A robot's touch screen sits in a front frame that is open at the rear, and this part closes the frame, holds the display in and joins the whole to a stand. Measured from the screen's centre, the opening is about 225 × 161 mm with slanted corners, with four screw posts at 70 mm to each side, 76 below and 73 above, whose ends lie 8 mm behind the display's rear face; the display is 206 × 134 mm and has a controller, 130 × 70 mm and 6 deep, on its back, with a lead from the middle. The stand takes VESA 75 with M4 screws and leaves the middle free; guests push the frame's top with 130 N, 72.5 mm above the centre, and 100 are built a year.

The piece needs ribs on one face and a thick pad on the other, at 100 a year. PA12 sintered from powder makes both without a mould.

The plate is 3 thick and clears the frame by 0.4 all round. Inside, 2 mm ribs, 8 high, reach the display's rim and hold it forward. They stand outside the controller, which ends 2 mm short of the plate.

For the stand, a square pad of 94 mm rises 5 mm. It gives the M4 inserts 8 mm of depth where the bare plate has 3. Its middle, 59 mm square, is left out, and a 16 mm hole there passes the lead.

A push at the top presses the pad onto the stand and tips the screen, at worst about the upper screws: 130 N × (72.5 − 37.5) mm / 75 mm = 61 N, or 30 N of pull on each of the two lower inserts.

Four 3.2 mm holes meet the frame's posts. The piece is blasted and painted.

The part in CadQuery (millimetres):

```python
"""Screen back. z = 0 is the frame's front, 8 mm ahead of the display's rear face; y is up."""

import cadquery as cq

SEAM = 0.4  # between two panels
SCREEN_T = 19
BEZEL = [(90, -85), (108, -74), (108, -31), (115, -18), (115, 28), (108, 42), (108, 70), (85, 81)]  # half its outline
BEZEL_FACE, BEZEL_WALL = 2, 2.5
DISPLAY_W, DISPLAY_H, DISPLAY_T = 206, 134, 6
BEZEL_SCREWS = [(x, y) for x in (-70, 70) for y in (-76, 73)]
BACK_T, VESA, VESA_PAD = 3, 75, 5  # VESA 75
STAND_W = 94


def both_sides(half):
    """A closed outline from its right half."""
    return half + [(-x, y) for x, y in reversed(half)]


back = (
    cq.Workplane("XY", origin=(0, 0, -SCREEN_T))
    .polyline(both_sides(BEZEL))
    .close()
    .offset2D(-(BEZEL_WALL + SEAM), "intersection")
    .extrude(BACK_T)
)

pad_plane = cq.Workplane("XY", origin=(0, 0, -SCREEN_T - VESA_PAD))
pad = pad_plane.rect(STAND_W, STAND_W).extrude(VESA_PAD).edges("|Z").fillet(8)
window = pad_plane.rect(VESA - 16, VESA - 16).extrude(VESA_PAD).edges("|Z").fillet(6)

# ribs that hold the display in the bezel
rib_plane = cq.Workplane("XY", origin=(0, 0, BACK_T - SCREEN_T))
rib_h = SCREEN_T - BACK_T - BEZEL_FACE - DISPLAY_T
side_ribs = rib_plane.rarray(DISPLAY_W - 10, 1, 2, 1).rect(2, DISPLAY_H - 20).extrude(rib_h)
long_ribs = (
    rib_plane.rarray(DISPLAY_W / 2 - 10, DISPLAY_H - 10, 2, 2)
    .rect(DISPLAY_W / 2 - 22, 2)
    .extrude(rib_h)
)

result = (
    back.union(pad.cut(window))
    .union(side_ribs)
    .union(long_ribs)
    .copyWorkplane(cq.Workplane("XY"))
    .rarray(VESA, VESA, 2, 2)  # heat-set inserts
    .hole(2 * 2.5)
    .pushPoints(BEZEL_SCREWS)
    .hole(2 * 1.6)
    .pushPoints([(0, 0)])
    .hole(2 * 8)
)
```
